On top of an outdoor robot, a sign stands on a round cap over a sensor. This part lifts the sign off the cap and carries three reflectors.
- Cap: 4 mm thick, 140 mm across, flat, with two 4.5 mm holes 28 mm apart, centred.
- Sign: 204 mm wide, 172 mm high and 40 mm deep. Its base is 10 mm thick with the same two holes, and above it lie M4 inserts, 6 mm long in holes 9 mm deep.
- Two M4 x 60 screws come from below, through everything, into those inserts.
- Reflectors: self-adhesive, 22 mm wide and 30 mm high, one on the front and one on each side, on flat faces.
- Wind on the sign: about 10 N at half its height.
- Sun and rain. Make one a year.

The screws settle the height. Of their 60 mm, cap and base take 14, and 6 to 9 mm must stand in the inserts, which leaves 37 to 40 mm. I take 39, so the screws reach 7 mm in: through the inserts and short of the holes' ends.

The foot is a block, 58 x 44 mm at the bottom, with sides that lean in by 7° and 7 mm corners. Even the narrow sides keep a flat 30 mm wide, enough for a 22 mm reflector, and the 39 mm height takes its 30 mm. The wide bottom steadies the sign: the wind's 10 N, 125 mm above the cap, is 1.25 N m, or about 57 N at the edge.

It is printed in PETG, which stands the weather. Printed upright, the leaning sides need no support. The two 4.5 mm holes run straight through, so the screws clamp the layers together.

The part in CadQuery (millimetres):

```python
"""Sign foot."""

import cadquery as cq

FOOT_H = 39
FOOT_SCREWS = 28
SIDES = (1, -1)
CLEAR = {3: 3.4, 4: 4.5, 5: 5.5, 6: 6.6, 8: 9}

FOOT_HOLES = [(s * FOOT_SCREWS / 2, 0) for s in SIDES]
FOOT_SIZE, FOOT_LEAN = (58, 44), 7

foot = (
    cq.Workplane("XY")
    .placeSketch(cq.Sketch().rect(*FOOT_SIZE).vertices().fillet(7))
    .extrude(FOOT_H, taper=FOOT_LEAN)
    .faces(">Z")
    .workplane(origin=(0, 0, 0))
    .pushPoints(FOOT_HOLES)
    .hole(CLEAR[4])
)

result = foot
```
